Needed: 400,000 a year of one half of an SFP+ cable plug's metal housing, the half opposite the latch. Datum: centre of the tip; y rearward, z from this half's outer face toward the latch side. Sizes in mm.
- Cage: 14 wide inside; the plug is 13.55 wide and stops against its mouth at y 47.5. A contact band needs a seat 0.2 deep from y 37.3 to there.
- Card: 10.8 x 1.0, near face z 5.3; edge notches 2.4 long, 0.9 deep, at y 17; pushed with 18 N.
- Other half: seam z 4.2 behind y 12, sloping down ahead of that to z 2.6 at y 10.5, then level to y 6.2. Its nose floor is 0.8 thick and ends at y 6.2. It carries the latch catch, which must line up with the card. Sockets 1.66 wide at x ±4.7, y 47.2. M1.6 screws come through it at x ±4.8, y 54.2, ending at z 0.35.
- Cable on z 4.2: boot flange 8 wide, y 49.6 to 51.8, reaching z 0.2; taped part ahead of it, 4.8 in diameter as wound, pressed to 4.6 high between the halves.

Card, catch and cable all take their position from this half, so it carries the locating features and is cast in one piece: zinc, nickel plated.

Rails rise 1.1 mm from the seam to carry the card at z 5.3. Ribs 2.3 mm long stand in its notches and take the plugging force. Two cast dowels, 1.6 mm in diameter with a 10° taper, enter the other half's sockets with 0.03 mm of play all round, which sets the catch to the card.

At the nose, two hooks reach 1.3 mm over the other half's floor, so screws are needed only at the rear. There the M1.6 threads engage for 4.2 − 0.35 = 3.85 mm.

The cored rooms leave a floor of 0.9 mm, and 0.7 mm under the band's seat. Behind y 47.5 the outer face steps out by 0.7 mm. That step meets the cage mouth and gives the flange groove its floor.

The part in CadQuery (millimetres):

```python
"""SFP top shell."""

import cadquery as cq

DRAFT, CORNER, EDGE, PLAY, ROOM = 2, 0.5, 0.3, 0.05, 0.15  # PLAY in joints, ROOM ahead of the boot's flange
CABLE_D = 4.2
WRAP_T, SQUEEZE, SADDLE_RELIEF = 0.3, 0.1, 0.2  # copper tape over the folded braid: each shell presses it in, and it bulges sideways
TAPE_T = WRAP_T - SQUEEZE  # drawn as squeezed, without the bulge
CARD_T = 1.0
RIB_L = 2.3
RIB_R = 0.4
S_W = 13.55
S_H = 8.55
S_INSERT = 47.5
S_CARD_Z = S_H - 2.25 - CARD_T
S_NOTCH_Y = 17
S_END = 57
S_TOP = 10.4
S_BOTTOM = -0.7
S_AXIS = 4.2
S_WALL = 0.8
S_NOSE_SEAM, S_NOSE_R = [(6.2, 0), (6.2, 2.6), (10.5, 2.6), (12, S_AXIS)], 1
S_LABEL_Y, S_LABEL_Z, S_LABEL_DEEP = (11.5, 33.5), (1.3, 7.1), 0.1
S_SCREW_X = 4.8
S_SCREW_Y = 54.2
S_SCREW_D = 1.6
S_LEDGE_X, S_RAIL_X, S_RAILS, S_HOOK_Y, S_HOOK_TOP = 4.65, 5.45, [(14.5, 19.5), (26, 28)], (4.9, 7), 1.7
S_PIN_X = 4.7
S_PIN_Y = 47.2
S_PIN_D = 1.6
S_PIN_H = 1
S_PIN_TAPER = 10
S_TOP_ROOMS = [(S_LEDGE_X, 4, 33), (5.8, 7.6, 14), (5.8, 20, 25.5), (5.8, 28.5, 45)]  # half width, from, to
S_JACKET_Y = 43.5
S_FLANGE = (49.6, 51.8)
S_NECK = 5.5
S_BOOT = 8
BAND_SEAT = 0.2
BAND_R = 0.4
BAND_Y = 37.4


def block(x0, x1, y0, y1, z0, z1):
    return cq.Workplane("XY").box(x1 - x0, y1 - y0, z1 - z0, centered=False).translate((x0, y0, z0))


def pocket(half, y0, y1, floor):
    """A cored room, drafted from its mouth at the seam to its floor."""
    return (
        cq.Workplane("YX", origin=(0, (y0 + y1) / 2, S_AXIS))
        .rect(y1 - y0, 2 * half)
        .extrude(S_AXIS - floor, taper=DRAFT)
    )


def both(solid):
    return solid.mirror("YZ", union=True)


seam = [(y + PLAY, z - PLAY * (0 < z < S_AXIS)) for y, z in S_NOSE_SEAM]
shell = (
    cq.Workplane("YZ", origin=(-S_W / 2, 0, 0))
    .polyline([*seam, (S_END - 0.1, S_AXIS), (S_END, S_BOTTOM), (S_INSERT, S_BOTTOM), (S_INSERT, 0)])
    .close()
    .extrude(S_W)
    .edges("|X")
    .filter(lambda e: e.Center().z > 1 and e.Center().y < S_INSERT)
    .fillet(S_NOSE_R)
    .edges("|Y")
    .filter(lambda e: e.Center().z < 0.01)
    .fillet(EDGE)
)

# Seats of the EMI band and the label
band_x = S_W / 2 - BAND_SEAT
band = block(-S_W, S_W, BAND_Y - 0.1, S_INSERT, -1, S_TOP).cut(
    block(-band_x, band_x, 0, S_END, BAND_SEAT, S_H - BAND_SEAT).edges("|Y").fillet(BAND_R)
)
label = block(S_W / 2 - S_LABEL_DEEP, S_W, *S_LABEL_Y, *S_LABEL_Z).edges("|X").fillet(0.8)
shell = shell.cut(band).cut(both(label))

# Saddles for tape and boot, groove of the flange
saddle = CABLE_D / 2 + TAPE_T
tape = (
    pocket(saddle + SADDLE_RELIEF, S_JACKET_Y, S_FLANGE[1] - 1, S_AXIS - saddle)
    .edges("<Z")
    .edges("<X or >X")
    .fillet(saddle)  # rounded along y only
)
neck = (
    cq.Workplane("XZ", origin=(0, S_END + 1, S_AXIS))
    .circle(S_NECK / 2)
    .extrude(S_END + 1 - (S_FLANGE[1] - 1))
)
flange = (
    pocket(S_BOOT / 2 + 0.2, S_FLANGE[0] - ROOM, S_FLANGE[1] + PLAY, S_AXIS - S_BOOT / 2 - PLAY)
    .edges("not >Z")
    .fillet(CORNER)
)
shell = shell.cut(tape).cut(neck).cut(flange)

for room in S_TOP_ROOMS:
    shell = shell.cut(pocket(*room, S_WALL + BAND_SEAT / 2).edges("not >Z").fillet(CORNER))

# Dowels, hooks over the nose's floor, rails under the card, ribs in its notches, tapped holes
dowels = (
    cq.Workplane("XY", origin=(0, 0, S_AXIS))
    .pushPoints([(S_PIN_X, S_PIN_Y), (-S_PIN_X, S_PIN_Y)])
    .circle(S_PIN_D / 2)
    .extrude(S_PIN_H, taper=S_PIN_TAPER)
)
shell = shell.union(dowels)
shell = shell.union(both(block(S_LEDGE_X, S_RAIL_X, *S_HOOK_Y, S_WALL + PLAY, S_HOOK_TOP)))
for rail in S_RAILS:
    shell = shell.union(both(block(S_LEDGE_X, S_RAIL_X, *rail, S_AXIS, S_CARD_Z)))

# Rounded to clear the routed corners of the card's notches.
rib = (
    block(S_LEDGE_X, S_RAIL_X, S_NOTCH_Y - RIB_L / 2, S_NOTCH_Y + RIB_L / 2, S_CARD_Z, S_CARD_Z + CARD_T - 0.2)
    .edges("|Z and <X")
    .fillet(RIB_R)
)
shell = shell.union(both(rib))

shell = (
    shell.copyWorkplane(cq.Workplane("XY", origin=(0, 0, S_AXIS)))
    .pushPoints([(S_SCREW_X, S_SCREW_Y), (-S_SCREW_X, S_SCREW_Y)])
    .hole(S_SCREW_D)
)

result = shell
```
